In the base of an indoor robot, power electronics are reached through two windows in a steel deck. One removable cover must close both against dust, and must not feed a flame from below. Work from the deck's top face and the robot's centre, x to the right, y forward: the windows span x 6 to 78 on each side and y -134 to 124.

M4 threads in the deck lie at x ±60, y -142.5 and 132.5. The room is tight: a lidar's edge is at y 140, a cable duct's at y -151, screw heads reach in to x ±91 near y 116, and another cover lies 19 mm above the deck. It carries no load beyond handling. Yearly need: 1,000.

One shallow cover at 1,000 a year suits vacuum forming, with a single tool face and no injection mould. The sheet is 1.8 mm flame-retardant ABS, since power boards lie right below.

A flat sheet this long would flop and lift between its screws, so the middle rises to 12 mm over the deck. That stiffens it and stays 7 mm below the cover above. The raised sides lean by about 6 degrees and have rounded upper edges, so the part leaves its tool and the sheet does not thin at sharp corners there. At a sharp foot, where they meet the rim, the sheet would thin or bridge, so the foot has a radius of 3 mm on the underside and 1.2 mm on top, one sheet's thickness apart. It stays 1.8 mm clear of the heads of the lid's M4 screws.

The rim lies flat on the deck. It is 14 mm wide at the ends, to take the four 4.5 mm screw holes, but only 10 mm at the sides, because of the screw heads there. The foot's radius lifts the inner 3 mm of it, so 11 mm and 7 mm lie on the deck. That makes 176 x 286 mm overall, which leaves 2 mm to the lidar and 3 mm to the duct. Trimming and drilling follow the forming.

The model, in CadQuery:

```python
"""Bay lid. Its origin lies on the deck's top face at the lid's middle, 5 mm behind the robot's centre."""

import cadquery as cq


def frustum(z, w, h, r, depth, grow):
    """A rounded rectangle at height z, grown on every side at depth."""
    start = cq.Sketch().rect(w, h).vertices().fillet(r)
    end = cq.Sketch().rect(w + 2 * grow, h + 2 * grow).vertices().fillet(r + grow)
    return (
        cq.Workplane("XY", origin=(0, 0, z))
        .placeSketch(start, end.moved(cq.Location((0, 0, depth))))
        .loft(ruled=True)
    )


CLEAR = {3: 3.4, 4: 4.5, 5: 5.5, 6: 6.6, 8: 9}
WINDOW_X = 78
WINDOW_Y = (-134, 124)
LID_H, LID_WALL, LID_RIM, LID_MID = 12, 1.8, 14, sum(WINDOW_Y) / 2
LID_FOOT = 1.2  # radius on top where the sides meet the rim; the underside's is larger by the wall
LID_SCREWS = (2 * 60, 2 * (WINDOW_Y[1] - LID_MID + 8.5))  # spacing along x and y


def lid_form(depth, margin=0):
    """What lies under the lid's outside or inside."""
    w, long, rise = 2 * WINDOW_X, WINDOW_Y[1] - WINDOW_Y[0], LID_WALL - depth
    dome = frustum(rise, w + 2 * rise, long + 2 * rise, 8 + rise, LID_H - LID_WALL, -1)
    dome = dome.faces(">Z").edges().fillet(2 + rise)
    x, y = w / 2 + LID_RIM - 4 + margin, long / 2 + LID_RIM + margin
    slab = cq.Workplane("XY", origin=(0, 0, -10 - depth)).box(
        2 * x, 2 * y, 10 + depth + rise, centered=(True, True, False)
    )
    foot = cq.selectors.BoxSelector((1 - x, 1 - y, rise - 0.1), (x - 1, y - 1, rise + 0.1))
    return dome.union(slab).edges(foot).fillet(LID_FOOT + depth)


lid = lid_form(0).cut(lid_form(LID_WALL, 1))

# Drilled through its rim
lid = (
    lid.copyWorkplane(cq.Workplane("XY", origin=(0, 0, LID_WALL)))
    .rarray(*LID_SCREWS, 2, 2)
    .hole(CLEAR[4])
)

result = lid
```
